The coils of a 220 V motor lie in slots that open toward the rotor. Each slot needs a closure that keeps the wires in and insulates them from the earthed iron at its mouth.

Radii are from the motor's axis.

- Core: 90 long. The slot's mouth is 2.4 wide, and the backs of the tooth tips are at radius 36.8.
- The slot has a film liner. Inside that, it is 5.4 wide at radius 36.8 and widens outward by 7.5° on each side.
- The rotor's surface is at radius 35.6, so nothing may stand into the mouth.
- The copper needs the slot's depth; take as little of it as possible.
- End turns begin 2.5 beyond each face of the core.
- The closure slides in endwise together with its coil, and the whole is then varnished.
- By estimate the winding runs at about 95 °C in a 25 °C room; its protector trips at 130 °C.
- 36,000 a year, 24 to a motor.

A flat strip would close the mouth but leave a seam along each edge, where a wire could come close to the tooth. This closure is therefore a shallow U. Its back lies behind the tooth tips, and its two legs lap 3.5 mm inside the liner, so any leakage path has to run the length of the lap.

It is polyester film, 0.35 thick, cut to strips and folded hot so that the legs keep their shape. A solid wedge would insulate as well, but would take depth from the copper.

The back is 5.4 wide and spans the 2.4 mouth with 1.5 to spare on each side, so it cannot slip through toward the rotor. The legs spread by 7.5°, like the slot, and lie flat on the liner.

The length is 95, which is the core's 90 plus 2.5 at each end. That keeps the wires away from the core's edges and stops where the end turns begin.

The model, in OpenSCAD:

```openscad
// Slot wedge.

$fn = 96;

CORE_H = 90;
STATOR_SLOTS = 24;
TOOTH_TIP_AT = 36.8;  // the wedges lie against the back of the teeth's tips
SLOT_AT = 45.5;
SLOT_R = 3.8;
SLOT_FLARE = 180 / STATOR_SLOTS;  // the teeth are parallel
FILM_OUT = 2.5;
// a wedge is a U of film, whose legs lap inside the liner's
WEDGE_T = 0.35;
WEDGE_BEND = 0.4;
WEDGE_LAP = 3.5;
FILM_L = CORE_H + 2 * FILM_OUT;

// The outside of a wedge; with a wall, the room within it.
module wedge_section(wall = 0) {
    back = TOOTH_TIP_AT + wall;
    half = (SLOT_R - wall) / cos(SLOT_FLARE) - (SLOT_AT - back) * tan(SLOT_FLARE);
    leg = WEDGE_LAP - wall * tan(45 - SLOT_FLARE / 2);
    run = leg * cos(SLOT_FLARE);
    spread = leg * sin(SLOT_FLARE);
    bend = WEDGE_BEND + WEDGE_T - wall;
    bend_y = half + bend * tan(SLOT_FLARE) - bend / cos(SLOT_FLARE);

    hull() {
        for (side = [-1, 1])
            translate([back + bend, side * bend_y])
                circle(r = bend);
        polygon([
            [back + bend, 0],
            [back + run, -half - spread],
            [back + run, half + spread]
        ]);
    }
}

module wedge() {
    linear_extrude(height = FILM_L)
        difference() {
            wedge_section();
            wedge_section(WEDGE_T);
        }
}

wedge();
```
